This gear of a model-aircraft servo turns freely on the stem of the output shaft, between the lower bearing and the output wheel. Its play shows at the horn. All heights from the bearing's top face, in mm.

- Stem: 2.985 across, ground. The output wheel's underside is at 3.28, with a root radius of 0.15 where the stem meets it.
- Bearing: inner ring 3.85 across; the outer ring stands still.
- Driver: pinion of 15 teeth, module 0.2, 20°, shift +0.7, 6.65 away, height 0.73 to 1.80. Reduction 50:15. Below its teeth it carries a wheel of 4.6 radius, from 0.23 to 0.73.
- Driven: wheel of 35 teeth, module 0.25, 25°, shift −0.35, 6.65 away, height 1.83 to 3.08. Reduction 35:18.
- Room: 5.3 radius.
- 0.2 N m at stall, 550 rpm, greased; no hobs for these teeth.
- 10,000 a year.

At stall the small teeth carry 0.2 N m / 2.26 mm = 88 N, so the gear is case-hardened 16MnCr5. It is metal injection moulded in one piece, as the teeth can't be hobbed.

The wheel has 50 teeth, is 0.7 mm thick and lies 0.2 mm over the neighbour's wheel. Its tips reach 5.21 mm, just inside the room. The 18-tooth pinion above it is shifted out by 0.45 module, which keeps metal round the 3 mm bore.

Below the wheel a hub 0.9 mm high rests on the bearing. Its diameter of 3.8 mm is boxed in: it must stay on the 3.85 mm inner ring, and the neighbour's wheel comes to within 2.05 mm of the axis, which leaves 0.15 mm. Hub and gear together are 3.22 mm high, for 0.06 mm of float.

Because play here reaches the horn, the bore is ground after hardening, to 0.015 mm over the stem.

CAD program (build123d, mm):

```python
"""Second gear. Origin: the wheel's underside, 0.93 above the bearing's top face; the hub points down.

The levels named _Z count from the servo's underside; DECK_Z is the bearing's top face.
"""

from collections import namedtuple
from math import acos, cos, pi, radians, sin, tan
from build123d import *

LEAD_IN = 0.15  # chamfer at both ends of the bore; the upper one clears the stem's root radius
FLOAT = 0.03  # end float at a thrust face
MAIN_CENTRES = 6.65
Gear = namedtuple("Gear", "module teeth shift addendum depth angle backlash")
PINION_ADDENDUM, WHEEL_ADDENDUM, FLANK_DEPTH = 0.9, 0.95, 0.85  # in modules
FIRST_FLANK_DEPTH, SECOND_FLANK_DEPTH = 0.95, 0.9  # deeper on these two pinions, so that the tips of their wheels clear the round roots


def involute(angle):
    return tan(angle) - angle


def stage(module, pinion_teeth, wheel_teeth, centres, shift, angle, backlash, pinion_depth=FLANK_DEPTH):
    """Pinion and wheel of one mesh; the wheel takes the shift that the centres leave."""
    teeth, rack = pinion_teeth + wheel_teeth, radians(angle)
    working = acos(module * teeth / 2 * cos(rack) / centres)
    both = (involute(working) - involute(rack)) * teeth / (2 * tan(rack))
    return Gear(module, pinion_teeth, shift, PINION_ADDENDUM, pinion_depth, rack, backlash), Gear(module, wheel_teeth, both - shift, WHEEL_ADDENDUM, FLANK_DEPTH, rack, backlash)


FIRST_PINION, SECOND_WHEEL = stage(0.2, 15, 50, MAIN_CENTRES, 0.7, 20, 0.02, FIRST_FLANK_DEPTH)
SECOND_PINION, THIRD_WHEEL = stage(0.25, 18, 35, MAIN_CENTRES, 0.45, 25, 0.025, SECOND_FLANK_DEPTH)
FIRST_FACE = 0.5
SECOND_FACE = 0.7
THIRD_FACE = 1.25
WHEEL_GAP = 0.2  # between one wheel and the next above it; the end floats take 0.13 of it at most
SECOND_HUB_D = 3.8
SECOND_BORE = 3
DECK_Z = 18.6
FLANGE_H = 0.2
FIRST_Z = DECK_Z + FLANGE_H + FLOAT
SECOND_Z = FIRST_Z + FIRST_FACE + WHEEL_GAP
THIRD_Z = SECOND_Z + SECOND_FACE + WHEEL_GAP
OUTPUT_Z = THIRD_Z + THIRD_FACE + WHEEL_GAP
SECOND_H = OUTPUT_Z - FLOAT - SECOND_Z
SECOND_HUB_H = SECOND_Z - FLOAT - DECK_Z
DOWN = (Align.CENTER, Align.CENTER, Align.MAX)


def rim(part, z, radius):
    """The round edges of that radius at height z."""
    return [e for e in part.edges().filter_by(GeomType.CIRCLE) if abs(e.radius - radius) < 1e-4 and abs(e.arc_center.Z - z) < 1e-4]


def gear_outline(gear, turn=0):
    """Involute teeth with round roots; the first tooth points along x, turned by that many degrees."""
    pitch_r = gear.module * gear.teeth / 2
    base_r = pitch_r * cos(gear.angle)
    tip_r = pitch_r + gear.module * (gear.addendum + gear.shift)
    foot_r = pitch_r - gear.module * (gear.depth - gear.shift)
    thickness = gear.module * (pi / 2 + 2 * gear.shift * tan(gear.angle)) - gear.backlash / 2
    start_r = max(base_r, foot_r)

    def pressure(r):
        return acos(min(base_r / r, 1))

    def half_angle(r):
        return thickness / (2 * pitch_r) + involute(gear.angle) - involute(pressure(r))

    def flank(r, middle, side):
        return r * cos(middle + side * half_angle(r)), r * sin(middle + side * half_angle(r))

    radii = [start_r + (tip_r - start_r) * (k / 4) ** 1.5 for k in range(5)]
    step, lean = 2 * pi / gear.teeth, half_angle(foot_r) - pressure(foot_r)
    with BuildLine() as tooth:
        for side in (-1, 1):
            Spline(*[flank(r, 0, side) for r in radii])
            if foot_r < base_r:
                Line(flank(foot_r, 0, side), flank(base_r, 0, side))
        ThreePointArc(flank(tip_r, 0, -1), (tip_r, 0), flank(tip_r, 0, 1))
        TangentArc(flank(foot_r, 0, 1), flank(foot_r, step, -1), tangent=(-cos(lean), -sin(lean)))
    with BuildSketch() as outline:
        make_face([place * edge for place in PolarLocations(0, gear.teeth, turn).local_locations for edge in tooth.edges()])
    return outline.sketch


def pinion_outline(gear, toward):
    """A pinion that shows a gap in that direction, where its wheel shows a tooth."""
    return gear_outline(gear, toward + 180 / gear.teeth)


wheel_teeth = gear_outline(SECOND_WHEEL)
face = SECOND_FACE
pinion_teeth = pinion_outline(SECOND_PINION, 0)
height = SECOND_H
bore = SECOND_BORE
lead_in = LEAD_IN
hub_d = SECOND_HUB_D
hub_h = SECOND_HUB_H

with BuildPart() as gear:
    extrude(wheel_teeth, face, dir=(0, 0, 1))
    extrude(pinion_teeth, height, dir=(0, 0, 1))
    if hub_h:
        Cylinder(hub_d / 2, hub_h, align=DOWN)
    Hole(bore / 2)
    chamfer(rim(gear, height, bore / 2) + rim(gear, -hub_h, bore / 2), lead_in)

result = gear.part
```
